- Ties the upper and lower skins of a drone's outer wing together along the span, so that thin plastic sheet keeps its shape in flight.
- Datum: aircraft centre line x = 0, chord plane z = 0, y forward, in mm. This tie stands upright at y = 15; its neighbours are at y = 45 and -9, and a tube at y = 30, 20 mm thick as far as x = 662 and 16 mm beyond.
- Free height inside the skins: about 31 at x = 495, shrinking along a gentle curve to 21 at x = 1,290.
- A root rib's face is at x = 494.2; the next rib beyond the tip end is at 1,294.
- It is lowered onto three plywood ribs: 2 thick at x = 650 and 1,050, and 3 thick at x = 780, which stands 4.5° askew. Each rib is slotted from above through 35% of its depth.
- Air load at 3 g: about 640 Pa on the skins.
- 240 a year.

At 640 Pa, a strip of skin 27 mm wide puts only 17 N on each metre of this web. Strength hardly matters; low weight and a good glue edge do. Rigid foam 3 mm thick gives both, and a laser cuts the long curved edges without a tool.

The web runs from x = 495 to 1,290 in one piece. Its edges follow both skins with 0.15 mm for glue, measured at whichever face of the foam is tighter, so it never holds the skins apart.

At each rib a notch from below takes 65% of the height. The rib's own slot takes the rest, so the two cross flush and need no jig. The upper 35% of the web stays whole.

Notches are 2.15 mm wide for the square ribs. The skewed rib gets 3.4 mm, because it crosses the foam at an angle.

CAD program (build123d, mm):

```python
"""Outer web C. The solid is built about its own middle plane: its y = 0 is y = 15 in the wing; x and z are the wing's."""

import math
from bisect import bisect
from build123d import *

SPAN = 2998
BOND = 0.15  # between a shell and the ribs inside it
PLY = 3
THIN_PLY = 2
CAMBER, THICKNESS, EDGE_HALF = 0.03, 0.12, 0.5  # NACA 3412 with a 1 mm trailing edge
UPPER_SKIN, LOWER_SKIN, CENTRE_LOWER_SKIN = 0.7, 1.0, 0.7  # the outer wings are laid down on their undersides
WING_LE, WING_TE = 122, -160
WING_ROWS = [  # x, leading edge, trailing edge
    (480, WING_LE, WING_TE), (630, 120, -158), (775, 116, -153), (910, 109, -146), (1030, 102, -138), (1140, 94, -129), (1235, 85, -120),
    (1312, 75, -112), (1372, 62, -105), (1417, 47, -100), (1450, 31, -96), (1472, 15, -93), (1488, -3, -91), (SPAN // 2, -22, -89),
]
SPAR_Z = 6
JOINER_RIB_X = 650
MIDDLE_RIB_X = 1050
WEB, WEB_LAP = 3, 0.35  # foam webs along the span tie the skins together; they cross the ribs in slots of this share of the height
WEB_ROWS = [(72, 495, 1150), (45, 495, 1285), (15, 495, 1290), (-9, 495, 1290), (-32, 498, 1290), (-60, 495, 1150), (-96, 495, 785)]  # y, and from x to x in the outer wing
SERVO_WAY_X, SERVO_WAY_D = 720, 8  # the aileron servo's lead crosses the webs here
PLUG_Y = 2
SURFACE_LENGTH = 510
END_PLAY = 0.5
AILERON_START = (791, -100.5, 4.2)
AILERON_SWEEP = 4.5
SERVO_LEAD_Y = 35
SERVO_COVER_X = (0, 50)
SERVO_COVER_Y = (20, 62)
SLOT_PLAY = 0.15


def evened(rows, count):
    """Rows at even steps, on curves that pass through the given ones without overshoot."""
    steps = [math.hypot(b[0] - a[0], max(abs(v - u) for u, v in zip(a[1:4], b[1:4]))) for a, b in zip(rows, rows[1:])]
    rates = [[(v - u) / h for u, v in zip(a, b)] for a, b, h in zip(rows, rows[1:], steps)]
    slopes = [rates[0], *([2 * p * q / (p + q) if p * q > 0 else 0 for p, q in zip(a, b)] for a, b in zip(rates, rates[1:])), rates[-1]]
    out = []
    for i in range(count):
        s, k = i * sum(steps) / (count - 1), 0
        while k < len(steps) - 1 and s > steps[k]:
            s, k = s - steps[k], k + 1
        t, h = s / steps[k], steps[k]
        out.append([(1 + 2 * t) * (1 - t) ** 2 * a + t * (1 - t) ** 2 * h * p + t * t * (3 - 2 * t) * b + t * t * (t - 1) * h * q for a, b, p, q in zip(rows[k], rows[k + 1], slopes[k], slopes[k + 1])])
    return out


def foil_point(s, chord, thickness, camber, inset=0.0):
    """A point of a NACA four-digit section, from its leading edge: s runs from -1 (trailing edge, below) to 1 (above)."""

    def at(s):
        u = s * s
        mean = camber * ((0.8 * u - u * u) / 0.16 if u < 0.4 else (0.2 + 0.8 * u - u * u) / 0.36)
        half = 5 * thickness * (0.2969 * s + math.copysign(u, s) * (-0.126 - 0.3516 * u + 0.2843 * u**2 - 0.1036 * u**3))
        return Vector(0, -chord * u, chord * (mean + half) + EDGE_HALF * s * u)

    way = (at(s + 1e-4) - at(s - 1e-4)).normalized()
    return at(s) + Vector(0, -way.Z, way.Y) * inset


WING_STATIONS = evened(WING_ROWS, 40)


def lower_skin(x):
    return LOWER_SKIN if x >= WING_ROWS[0][0] else CENTRE_LOWER_SKIN


def wing_edges(x):
    """The leading and trailing edge at x."""
    k = max(bisect([row[0] for row in WING_STATIONS], x), 1)
    (x0, *inner), (x1, *outer) = WING_STATIONS[k - 1 : k + 1]
    return [a + (b - a) * max(x - x0, 0) / (x1 - x0) for a, b in zip(inner, outer)]


def foil_search(ahead, side, *section):
    """The point of a section's upper (1) or lower (-1) side at which ahead(point) stops holding."""
    low, high = 0, 1
    while high - low > 1e-5:
        point = foil_point(side * (s := (low + high) / 2), *section)
        low, high = (s, high) if ahead(point) else (low, s)
    return point


def web_limits(x, y):
    """The lowest and highest z of a web at this place, one bond line inside both skins."""
    le, te = wing_edges(x)
    height = lambda face, side, skin: foil_search(lambda p: le + p.Y > face, side, le - te, THICKNESS, CAMBER, skin + BOND).Z
    faces = (y - WEB / 2, y + WEB / 2)
    return max(height(face, -1, lower_skin(x)) for face in faces), min(height(face, 1, UPPER_SKIN) for face in faces)


def web_lap(x, y):
    """Where a web crosses a rib, the web is whole above this z, and the rib below it."""
    low, high = web_limits(x, y)
    return round(high - WEB_LAP * (high - low), 1)


def webs_at(x):
    return [y for y, start, end in WEB_ROWS if start < x < end]


def hinge_y(x, ahead=0.0):
    """The y at x of a line that runs this far ahead of the aileron's hinge."""
    sweep = math.radians(AILERON_SWEEP)
    return AILERON_START[1] + (x - AILERON_START[0]) * math.tan(sweep) + ahead / math.cos(sweep)


def hinge_x(y, along):
    """The x at y of a line that stands square to the aileron's hinge, this far along it."""
    sweep = math.radians(AILERON_SWEEP)
    return AILERON_START[0] - (y - AILERON_START[1]) * math.tan(sweep) + along / math.cos(sweep)


HINGE_RIB_X = (-END_PLAY - PLY / 2, SURFACE_LENGTH + END_PLAY + PLY / 2)


def spots_between(start, end):
    """Places along the span through which a long edge is drawn."""
    return [start + (end - start) * k / 16 for k in range(17)]


k = 2

y, start, end = WEB_ROWS[k]
limits = [(x, *web_limits(x, y)) for x in spots_between(start, end)]
lower, upper = [(x, low) for x, low, _ in limits], [(x, high) for x, _, high in limits]
crossings = [(JOINER_RIB_X, JOINER_RIB_X, THIN_PLY + SLOT_PLAY), (AILERON_START[0], hinge_x(y, HINGE_RIB_X[0]), PLY + 0.4), (MIDDLE_RIB_X, MIDDLE_RIB_X, THIN_PLY + SLOT_PLAY)]
with BuildPart() as web:
    with BuildSketch(Plane.XZ):
        with BuildLine():
            Spline(*lower)
            Spline(*upper)
            Line(lower[0], upper[0])
            Line(lower[-1], upper[-1])
        make_face()
        for station, x, wide in crossings:
            if y in webs_at(station):
                with Locations((x, web_lap(station, y))):
                    Rectangle(wide, 40, align=(Align.CENTER, Align.MAX), mode=Mode.SUBTRACT)
        if hinge_y(SERVO_WAY_X, SERVO_LEAD_Y) < y < PLUG_Y:
            with Locations((SERVO_WAY_X, SPAR_Z)):
                Circle(SERVO_WAY_D / 2, mode=Mode.SUBTRACT)
        if SERVO_COVER_Y[0] < y - AILERON_START[1] < SERVO_COVER_Y[1]:
            with Locations((hinge_x(y, HINGE_RIB_X[0]), web_lap(AILERON_START[0], y))):
                Rectangle(SERVO_COVER_X[1] + 4, 40, align=(Align.MIN, Align.MAX), mode=Mode.SUBTRACT)  # over the servo's bay
    extrude(amount=WEB / 2, both=True)

result = web.part
```
